One of two upright plates that join a lifted head to its guides; 40 a year. Datum: the lift screw's axis (forward negative), the mandrel's axis for height, and the plate's inner face. Two guide blocks, 48 wide and 81 high, bear on that face, centred at (−73, 91) and (73, 68), with M6 threads 8 deep on 35 × 50. A nut bridge has M6 threads at (±18, 23) and a 5 mm dowel at (0, 23). In front, a slide plate's rebate ends at −139 and leaves 10 mm of thickness; along −131.5 it has M6 threads at heights 0, 40, 121 and 153 and 5 mm dowels at 20 and 137. If the nose jams, 750 N acts on this plate 1,294 mm ahead of the screw, and the head must not be left crooked.

The load lies in the plate's own plane, so a 10 mm plate is enough: milled 6061-T6, 239 × 172 mm. At the front row of holes the moment is 750 × 1,162 = 870 N m, about 35 MPa even if the counterbores went right through.

All fourteen M6 heads are sunk 6.4 mm, which keeps the outside flush. The 3.6 mm left under them lets a 10 mm screw use 6.4 of the blocks' 8 mm thread.

A jam puts about 485 N m on each block. Its four screws would have to hold 4 kN each by friction, more than an M6 can be trusted with. Two lips, 3 mm high, therefore stand beside the front block. It lies against the rear one, which also sets it upright. The other stands 0.3 mm clear, as blocks differ a little in width. Left open, that gap would let the block turn by 0.3 mm in its 81 once the screws slip, and leave the nose, 1,221 mm ahead of it, about 4.5 mm out. A steel shim therefore fills it: 81 mm long, 3 mm high and nominally 0.3 mm thick, picked to fit without play. It is glued to the front lip before the block's screws are tightened, as they don't clamp it and it could otherwise work its way out. The opposite plate has the same gap, so its designer is asked for the same shim.

Of the two front dowels, the upper stands in a slot that points at the lower, so their distance need not match exactly.

CAD program (FreeCAD, mm):

```python
"""Left lift plate."""

import FreeCAD as App
import Part
from FreeCAD import Vector

X = Vector(1, 0, 0)
SIDES = (-1, 1)


def corners(a, b):
    return [(i * a, j * b) for j in SIDES for i in SIDES]


CLEARANCE = {3: 3.4, 4: 4.5, 5: 5.5, 6: 6.6, 8: 9.0}
COUNTERBORE = {3: 6.0, 4: 8.0, 5: 9.5, 6: 11.0, 8: 14.0}
SUNK = {3: 3.2, 4: 4.4, 5: 5.4, 6: 6.4, 8: 8.5}  # depth of a counterbore
LEAD_IN = 0.5
SLIP = 0.04  # play of a pilot
DOWEL_TRAVEL = 2  # the second dowel of a pair stands in a slot that points at the first
GUIDE_ROOM = 0.3  # a guide lies against one shoulder, its datum, and stands this clear of the other
ROLLER_W = 48
LONG_BLOCK_L = 81
LONG_BLOCK_HOLES = corners(17.5, 25)
GUIDE_Y = 73  # cross rails and lift rails, each side of the screw
BASE_Z = 100
BASE_T = 14
BASE_TOP = BASE_Z + BASE_T
BUFFER_H = 20
FOOT_T = 9
FOOT_TOP = BASE_TOP + FOOT_T
LIFT_BLOCKS = [(-GUIDE_Y, 226), (GUIDE_Y, 203)]
NUT_BRIDGE_Z = FOOT_TOP + BUFFER_H
NUT_BRIDGE_H = 30
MANDREL_Z = 135
SIDE_T = 10
SIDE_Z = (-10, 162)
SIDE_REAR = 100
SLIDE_Y = -124
SLIDE_REBATE = 15
SIDE_SCREW_Y = SLIDE_Y - SLIDE_REBATE / 2
SIDE_SCREWS, SIDE_DOWELS = (0, 40, 121, 153), (20, 137)
NUT_BRIDGE_MID, NUT_BRIDGE_SCREWS = NUT_BRIDGE_Z + NUT_BRIDGE_H / 2 - MANDREL_Z, (-18, 18)
LIFT_BLOCK_SCREWS = [(y + a, z + b - MANDREL_Z) for y, z in LIFT_BLOCKS for a, b in LONG_BLOCK_HOLES]
BLOCK_LIP = (3, 6)  # height and width; each front block lies against the rear lip, and a glued steel shim fills the room at the front lip, so that it can't turn if an overload slips its screws


def at_x(points, x):
    return [Vector(x, y, z) for y, z in points]


def drilled(part, places, d, depth):
    return part.cut([Part.makeCylinder(d / 2, depth, p, X) for p in places])


def coned(part, places, d, wide):
    return part.cut([Part.makeCone(wide / 2, d / 2, (wide - d) / 2, p, X) for p in places])


def fitted_bore(part, places, d, depth):
    """A reamed or bored hole with its lead-in."""
    part = drilled(part, places, d, depth)
    return coned(part, places, d, d + 2 * LEAD_IN)


def counterbored(part, places, size, through):
    part = drilled(part, places, CLEARANCE[size], through)
    return drilled(part, places, COUNTERBORE[size], SUNK[size])


def slab(x0, x1, y0, y1, z0, z1):
    corner = Vector(min(x0, x1), min(y0, y1), min(z0, z1))
    return Part.makeBox(abs(x1 - x0), abs(y1 - y0), abs(z1 - z0), corner)


def dowel_slot(part, second, d, depth):
    """A slot with its lead-in for the second dowel of a pair: it sets the angle, and leaves their distance free."""
    w = d + SLIP
    r, half = w / 2, DOWEL_TRAVEL / 2
    a = second + Vector(0, -r, -half)
    b = second + Vector(0, -r, half)
    c = second + Vector(0, r, half)
    e = second + Vector(0, r, -half)
    outline = Part.Wire([
        Part.LineSegment(a, b).toShape(),
        Part.Arc(b, second + Vector(0, 0, half + r), c).toShape(),
        Part.LineSegment(c, e).toShape(),
        Part.Arc(e, second + Vector(0, 0, -half - r), a).toShape(),
    ])
    part = part.cut(Part.Face(outline).extrude(X * depth))
    mouth = [
        edge for edge in part.Edges
        if abs(edge.CenterOfMass.x - second.x) < 1e-4
        and (edge.CenterOfMass - second).Length < w / 2 + DOWEL_TRAVEL
    ]
    return part.makeChamfer(LEAD_IN, mouth)


front = SLIDE_Y - SLIDE_REBATE
plate = slab(-SIDE_T, 0, front, SIDE_REAR, SIDE_Z[0], SIDE_Z[1])
(y, z), (high, wide) = LIFT_BLOCKS[0], BLOCK_LIP
lips = [
    slab(0, high, y + s * half, y + s * (half + wide), z - MANDREL_Z - LONG_BLOCK_L / 2, z - MANDREL_Z + LONG_BLOCK_L / 2)
    for s, half in zip(SIDES, (ROLLER_W / 2 + GUIDE_ROOM, ROLLER_W / 2))
]
plate = plate.multiFuse(lips).removeSplitter()

screws = LIFT_BLOCK_SCREWS + [(SIDE_SCREW_Y, z) for z in SIDE_SCREWS] + [(y, NUT_BRIDGE_MID) for y in NUT_BRIDGE_SCREWS]
plate = counterbored(plate, at_x(screws, -SIDE_T), 6, SIDE_T)
plate = fitted_bore(plate, at_x([(SIDE_SCREW_Y, SIDE_DOWELS[0]), (0, NUT_BRIDGE_MID)], -SIDE_T), 5, SIDE_T)
plate = dowel_slot(plate, Vector(-SIDE_T, SIDE_SCREW_Y, SIDE_DOWELS[1]), 5, SIDE_T)

result = plate
Part.show(result)
```
